Design the piece between a servo motor and a robot's elbow casing. Take the motor's face as zero; the casing's face is 26 mm away. Angles count from +x, and −y points down when the forearm is level; the piece swings with the casing about its own axis.

Motor: 130 mm square flange, pilot 110 mm and 4 high, four 9 mm holes on a 145 circle at 45°. Casing: a round face 200 mm across with an 80 mm bore, M8 threads in line with the motor's holes, and two M6 threads at radius 65, at 65° and 245°. A 42 mm gear hub turns on the axis from 5 to 50 mm, at up to 4,500 rpm. Beyond it is grease, which must stay off the motor even when the 42 x 60 x 12.5 lip seal wears. The motor must come off with your piece left in place. It centres a gear mesh. Peak reaction 28.7 N m. We need 1,500 a year.

Centring comes first: motor pilot, seal and casing bore must share one axis. The piece is therefore turned from C45, with a 110 mm recess 5 deep for the pilot, a 60 mm seal seat and a spigot of 79.98 mm, 6 long, that fits the casing's bore with 0.02 mm of play.

The disc starts at 168 mm and is then squared to 134, which leaves 2 mm beyond each side of the motor's flange and rounded corners. Four 9 mm holes let the motor's screws pass into the casing. Two M6 screws, sunk 7 mm deep under the motor's flange, hold the adapter by itself, so its joint with the casing stays shut when the motor is off.

The pilot is 4 mm high in a 5 mm recess. A 4 mm weep hole leads from that gap out of the lower side, so grease that passes a worn seal drips out and shows before it reaches the motor. That holds while the forearm is within 60° of level, where the hole lies below the motor's shaft. With the forearm upright the gap can fill to the shaft first, at work as well as parked, so the piece as drawn misses this need. It must get the same weep hole in each of its other three sides, a quarter turn apart. In any pose one of the four then opens at least 55 x cos 45° = 38.9 mm below the axis, while the shaft reaches only 12 mm below it.

The part in FreeCAD (millimetres):

```python
"""Elbow adapter."""

import math
import FreeCAD as App
import Part
from FreeCAD import Vector

LEAD_IN = 0.5
PILOT_PLAY = 0.02
CLEAR = {3: 3.4, 4: 4.5, 5: 5.5, 6: 6.6, 8: 9, 10: 11, 12: 13.5, 16: 17.5, 20: 22}
COUNTERBORE = {5: 10, 6: 11, 8: 14, 10: 17.5, 12: 20, 16: 26, 20: 40}


def pilot_d(bore):
    return bore - PILOT_PLAY


def polar(r, angle):
    return r * math.cos(math.radians(angle)), r * math.sin(math.radians(angle))


def ring(pcd, count, start=0):
    return [polar(pcd / 2, start + 360 * k / count) for k in range(count)]


def drilled(spots, m, depth, sink=0):
    """Screw holes up from z = 0, with their heads sunk into the underside."""
    tools = []
    for x, y in spots:
        tools.append(Part.makeCylinder(CLEAR[m] / 2, depth, Vector(x, y, 0)))
        if sink:
            tools.append(Part.makeCylinder(COUNTERBORE[m] / 2, sink, Vector(x, y, 0)))
    return tools


class FRAME_130:
    pilot, pcd, screw = 110, 145, 8


ELBOW_SEAL = (42, 60, 12.5)
SEAL_DEPTH = 20
WEEP_D, WEEP_DEPTH = 4, 5  # leads what passes a seal out before it reaches the motor


class ADAPTER3:
    frame, t, square, d, spigot, seal = FRAME_130, 26, 134, 168, (80, 6), ELBOW_SEAL
    spots = [polar(65, 65), polar(65, 245)]


def spun(points):
    """The solid that an outline of (radius, z) sweeps round z."""
    outline = [Vector(r, 0, z) for r, z in points]
    face = Part.Face(Part.makePolygon(outline + outline[:1]))
    return face.revolve(Vector(0, 0, 0), Vector(0, 0, 1), 360)


def adapter_blank(a):
    """The turned blank, with a lead-in on each edge that stands out."""
    end = a.t + a.spigot[1]
    flange, spigot = a.d / 2, pilot_d(a.spigot[0]) / 2
    pilot, seat, bore = a.frame.pilot / 2, a.seal[1] / 2, (a.seal[0] + 6) / 2
    outside = [
        (flange - LEAD_IN, 0),
        (flange, LEAD_IN),
        (flange, a.t - LEAD_IN),
        (flange - LEAD_IN, a.t),
        (spigot, a.t),
        (spigot, end - LEAD_IN),
        (spigot - LEAD_IN, end),
    ]
    inside = [
        (pilot + LEAD_IN, 0),
        (pilot, LEAD_IN),
        (pilot, 5),
        (seat + LEAD_IN, 5),
        (seat, 5 + LEAD_IN),
        (seat, SEAL_DEPTH),
        (bore + LEAD_IN, SEAL_DEPTH),
        (bore, SEAL_DEPTH + LEAD_IN),
        (bore, end - LEAD_IN),
        (bore + LEAD_IN, end),
    ]
    return spun(outside + inside[::-1])


def adapter_holes(a):
    return drilled(a.spots, 6, a.t, 7) + drilled(ring(a.frame.pcd, 4, 45), a.frame.screw, a.t)


def adapter_weep(a):
    """It points down when the forearm is level."""
    depth = round(a.square - a.frame.pilot) // 2 + 6
    r, mouth, inward = WEEP_D / 2, Vector(16, -a.square / 2, WEEP_DEPTH), Vector(0, 1, 0)
    hole = Part.makeCylinder(r, depth, mouth, inward)
    # blind holes end in the drill's point
    point = Part.makeCone(r, 0, 0.3 * WEEP_D, mouth + inward * depth, inward)
    return hole.fuse(point)


a = ADAPTER3

part = adapter_blank(a)
part = part.common(Part.makeBox(a.square, a.square, a.t + a.spigot[1], Vector(-a.square / 2, -a.square / 2, 0)))
for tool in [*adapter_holes(a), adapter_weep(a)]:
    part = part.cut(tool)

result = part.removeSplitter()
Part.show(result)
```
